- Moves the air in an 80 mm server fan: 29 CFM against 50 Pa at 5,000 rpm, clockwise seen from behind.
- Datum: the fan's inlet face, on the axis; mm aft.
- Driven by a steel rotor cup, 32.6 across, from 3 to 24, with four 3 mm holes in its floor at radius 9. A bush's head, 6 across, stands out to 2.4. Torque 12 N·mm.
- Runs in a bore of 38.5 radius at 7, narrowing to 38.25 at 29.
- The motor seat, 36.4 across, and its struts begin at 29. A fixed driver board, 31 across, stands in front of it, from 26.5 to 27.5. In a knock the rotor moves 1 aft.
- A wire guard ends 2.4 in front of the inlet face.
- Each rotor is balanced to G6.3 in two planes by adding putty.
- The mould opens in a straight line; no rotating cores.
- 100,000 a year; 60 °C air; UL 94 V-0.

I mould it in PBT with 30% glass, V0, directly onto the cup. Plastic fills the four floor holes and carries the torque, and the hub shrinks onto the cup. The hub wall there is 1.2 to 1.6 mm in front of the blades and 1.8 to 2.1 mm behind them.

Seven blades reach 37.6 mm radius, which leaves 0.7 mm or more to the bore. They twist from about 55° at the hub to 32° at the tip, because the tip moves twice as fast as the hub. Seen along the axis they only just don't overlap, so no blade hides another from the mould. Behind each blade the hub's draft is reversed, for the core finger that forms its back.

The hub ends at 27.5 mm, which keeps 1.5 mm to the motor seat. In front, twelve pockets 1.5 mm deep take putty for one balancing plane; the hub's rear rim takes it for the other. There the putty must end at 25.2 mm, which leaves 0.3 mm to the driver board in a knock. A groove 0.3 mm deep surrounds the gate at the centre.

The part in FreeCAD (millimetres):

```python
"""Impeller."""

from math import radians, tan
import FreeCAD as App
import Part
from FreeCAD import Vector

HUB_Z, HUB_END, HUB_R, TIP_R, BLADES = 0.5, 27.5, 17.5, 37.6, 7
POCKETS, POCKET_R, POCKET_W, POCKET_ARC, POCKET_DEPTH = 12, 15, 2.4, 21, 1.5
BLADE_ROWS = [  # radius, leading edge (y, z), trailing edge (y, z), camber, thickness
    (15, (-4.3, 6), (8.2, 26.5), 1.6, 1.9),
    (26, (-10.3, 5), (11.5, 25.5), 1.8, 1.6),
    (38, (-19.5, 4), (13, 24), 1.6, 1.3)]
ROTOR_ANGLE = 198
CUP_Z, CUP_END, CUP_R, CUP_T, CUP_BEND = 3, 24, 16.3, 0.8, 2.4
KEYS, KEY_R, KEY_D = 4, 9, 3
BUSH_NECK, BUSH_HEAD, BUSH_D, BUSH_BORE, BUSH_Z, BUSH_END = 5, 6, 8, 2.97, 2.4, 6.5
SHAFT_D, SHAFT_END, GROOVE_D, GROOVE_W = 2.99, 36.5, 2.3, 0.7  # the 3 mm bores of two ball bearings slide on the shaft
CLIP_T = 0.6
TUBE_END = 34.5
CLIP_END = TUBE_END + CLIP_T


def rise(length, angle):
    return length * tan(radians(angle))


def spin(shape, angle):
    """A copy turned about Z."""
    return shape.rotated(Vector(0, 0, 0), Vector(0, 0, 1), angle)


def turned(*profile):
    """A solid of revolution about Z from (radius, z) corners."""
    points = [Vector(r, 0, z) for r, z in profile]
    face = Part.Face(Part.makePolygon(points + points[:1]))
    return face.revolve(Vector(0, 0, 0), Vector(0, 0, 1), 360)


def sleeve(inner_d, outer_d, z0, z1):
    inner, outer = inner_d / 2, outer_d / 2
    return turned((inner, z0), (outer, z0), (outer, z1), (inner, z1))


def round_bottom(shape, z, radius):
    """Fillet the edges that lie at the bottom height z."""
    return shape.makeFillet(radius, [e for e in shape.Edges if e.BoundBox.ZMax < z + 0.01])


def camber_line(row, shift):
    """Three points across a blade at one radius; shift is -1 on its front, 0 in its middle and 1 on its back."""
    radius, lead, trail, camber, thickness = row
    lead, trail = Vector(radius, *lead), Vector(radius, *trail)
    along, edge = (trail - lead).normalize(), Vector(0, 0, shift * thickness / 2)
    normal = Vector(0, -along.z, along.y)
    return lead + edge, (lead + trail) * 0.5 + normal * (shift * thickness / 2 - camber), trail + edge


def blade_shadow():
    """All that lies behind a blade."""
    sections = []
    for row in BLADE_ROWS:
        lead, middle, trail = camber_line(row, 0)
        lead, trail = lead - Vector(0, 0.1, 0), trail + Vector(0, 0.1, 0)
        top = HUB_END + 1
        sides = Part.makePolygon([trail, Vector(row[0], trail.y, top), Vector(row[0], lead.y, top), lead])
        sections.append(Part.Wire([Part.Arc(lead, middle, trail).toShape()] + sides.Edges))
    return Part.makeLoft(sections, True, False, False, 8)


def make_blade():
    sections = []
    for row in BLADE_ROWS:
        front, back = camber_line(row, -1), camber_line(row, 1)
        sections.append(Part.Wire([
            Part.Arc(*front).toShape(),
            Part.LineSegment(front[2], back[2]).toShape(),
            Part.Arc(back[2], back[1], back[0]).toShape(),
            Part.LineSegment(back[0], front[0]).toShape(),
        ]))
    loft = Part.makeLoft(sections, True, False, False, 8)
    # Half a turn keeps the seam of the sleeve off the blade tip
    return loft.common(spin(sleeve(2 * CUP_R + 1, 2 * TIP_R, 0, HUB_END), 180))


def cup_form(offset):
    """The room inside the rotor cup, grown by offset."""
    z = CUP_Z + CUP_T - offset
    room = Part.makeCylinder(CUP_R - CUP_T + offset, CUP_END - z, Vector(0, 0, z))
    return round_bottom(room, z, CUP_BEND + offset)


def make_cup():
    holes = [Part.makeCylinder(BUSH_NECK / 2, CUP_T, Vector(0, 0, CUP_Z))]
    for i in range(KEYS):
        key = Part.makeCylinder(KEY_D / 2, CUP_T, Vector(KEY_R, 0, CUP_Z))
        holes.append(spin(key, i * 360 / KEYS))
    cup = cup_form(CUP_T).cut(cup_form(0))
    for hole in holes:
        cup = cup.cut(hole)
    return cup


def make_bush():
    """Its neck is staked over the cup with the shaft already in it."""
    bore, neck, head, flange = BUSH_BORE / 2, BUSH_NECK / 2, BUSH_HEAD / 2, BUSH_D / 2
    return turned((bore, BUSH_Z), (head, BUSH_Z), (head, CUP_Z), (neck, CUP_Z), (neck, CUP_Z + CUP_T), (flange, CUP_Z + CUP_T), (flange, BUSH_END), (bore, BUSH_END))


def make_shaft():
    """Knurled where the bush grips it, and pressed in to a depth stop."""
    shaft = Part.makeCylinder(SHAFT_D / 2, SHAFT_END - BUSH_Z, Vector(0, 0, BUSH_Z))
    shaft = shaft.makeChamfer(0.2, [e for e in shaft.Edges if isinstance(e.Curve, Part.Circle)])
    return shaft.cut(sleeve(GROOVE_D, 2 * SHAFT_D, CLIP_END - GROOVE_W, CLIP_END))


def rotor_insert():
    """Cup, bush and shaft, as they stand in the impeller's mould."""
    return make_cup().fuse(make_bush()).fuse(make_shaft())


impeller = turned((0, HUB_Z), (HUB_R, HUB_Z), (HUB_R + rise(HUB_END, 1), HUB_END), (CUP_R + 0.2, HUB_END), (CUP_R, CUP_END), (0, CUP_END))
impeller = round_bottom(impeller, HUB_Z, 0.6)

# Behind each blade the hub's draft runs the other way
root = HUB_R + rise(HUB_END, 1) + 0.05
heel = blade_shadow().common(spin(
    turned((HUB_R - 0.5, 0), (root + rise(HUB_END, 1), 0), (root, HUB_END), (HUB_R - 0.5, HUB_END)), 180
))
blade = make_blade().fuse(heel)
for i in range(BLADES):
    impeller = impeller.fuse(spin(blade, i * 360 / BLADES))

impeller = impeller.removeSplitter().cut(cup_form(0)).cut(rotor_insert())

# The dimple of the gate, and pockets for balancing putty
pockets = sleeve(2 * POCKET_R - POCKET_W, 2 * POCKET_R + POCKET_W, HUB_Z, HUB_Z + POCKET_DEPTH)
rib_w = POCKET_R * radians(360 / POCKETS - POCKET_ARC)
rib = Part.makeBox(2 * POCKET_W, rib_w, POCKET_DEPTH, Vector(POCKET_R - POCKET_W, -rib_w / 2, HUB_Z))
for i in range(POCKETS):
    pockets = pockets.cut(spin(rib, i * 360 / POCKETS))
pockets = spin(pockets, -ROTOR_ANGLE)
dimple = turned((1, HUB_Z), (3.3, HUB_Z), (3, HUB_Z + 0.3), (1.2, HUB_Z + 0.3))

result = impeller.cut(pockets).cut(dimple).removeSplitter()
Part.show(result)
```
